An underwater gripper's 7.94 mm steel rod slides out of a sealed tube through this part, pulling or pushing 400 N over 13 mm, at 1.5 MPa in sea water; 40 a year. Forward from the 28 mm tube's end face, the tube's bore is 25.2 mm to -9 mm and 24.5 mm from -10.5 to -17 mm, with M2 screws coming in at three places at -6 mm. Inside, a drive barrel with an M21 x 1 internal thread ends at -17 mm and a 16 mm buffer ring needs a seat at -26 mm; outside, a 42 mm jaw head with the same thread starts at +4 mm, and its inner wall, open only for the rod, lies at +11.6 mm.

The jaws' pull on the rod must return to the drive barrel, and I don't want it to pass through the thin tube and its M2 screws. So this part is threaded M21 x 1 at both ends, and the 400 N runs straight through it.

It is turned from 6061-T6 and anodised. The rod's 8 mm bore is reamed in the same clamping as the seal spigot, so both are concentric. It guides the rod over 35 mm.

The rod's O-ring, 2 mm thick, sits in an 11.2 mm pocket at the front end. The jaw head's wall closes that pocket, so the seal needs no retainer of its own.

The tube's O-ring lies in a groove at -11.5 to -13.5 mm, with 1.2 mm of depth for a 1.5 mm cord. It is beyond the screw holes, which therefore can't leak. A 4 mm flange stops against the tube and matches the head's 42 mm.

CAD program (FreeCAD, mm):

```python
"""Rod guide. z runs forward along the rod's axis; the tube's end face, the brief's zero, lies at z = 292 (GRAB_FORE)."""

import FreeCAD as App
import Part
from FreeCAD import Vector

UP = Vector(0, 0, 1)
PITCH = {2: 0.4, 3: 0.5, 4: 0.7, 5: 0.8, 6: 1.0}
GRAB_FORE = 292
GRAB_SET = (91, 286)
SPIGOT = [(12.55, 0), (12.55, 8.5), (12.2, 9.5), (12.2, 11.5), (11.05, 11.5), (11.05, 13.5), (12.2, 13.5)]
SPIGOT_THREAD = 4.3
GUIDE_OUT = [(9.7, 266), (10.5, 266.8), (10.5, 273), (9.6, 273), (9.6, 275), (11.7, 275), (12.2, 276), *[(r, GRAB_FORE - z) for r, z in reversed(SPIGOT)],
             (20, 292), (21, 293), (21, 295.7), (20.7, 296), (9.6, 296), (9.6, 298), (10.5, 298), (10.5, 302.7), (9.7, 303.5)]
GUIDE_IN = [(4.3, 266), (4, 266.3), (4, 300.9), (5.6, 300.9), (5.6, 303.2), (5.9, 303.5)]


def section(outside, inside):
    """Half the section of a turned piece, from profiles that both rise in z."""
    points = [Vector(r, 0, z) for r, z in [*outside, *reversed(inside)]]
    return Part.Face(Part.makePolygon(points + points[:1]))


def tapped(d, depth):
    """A blind thread with its core hole, down from z = 0; the thread's cutter stands 1 mm proud."""
    core_depth = depth + 3 * PITCH[d]
    thread = Part.makeCylinder(d / 2, depth + 1, Vector(0, 0, -depth))
    core = Part.makeCylinder((d - PITCH[d]) / 2, core_depth, Vector(0, 0, -core_depth))
    return thread.fuse(core)


def radial(angle, r, z):
    """A place on a round piece that looks outward."""
    turn = App.Placement(Vector(0, 0, 0), App.Rotation(UP, angle))
    return turn * App.Placement(Vector(r, 0, z), App.Rotation(Vector(0, 1, 0), 90))


GUIDE_HOLES = [radial(a, SPIGOT[0][0], GRAB_SET[1]) for a in (0, 120, 240)]

guide = section(GUIDE_OUT, GUIDE_IN).revolve(Vector(0, 0, 0), UP, 360)
for place in GUIDE_HOLES:
    guide = guide.cut(tapped(2, SPIGOT_THREAD).transformed(place.toMatrix()))

result = guide
Part.show(result)
```
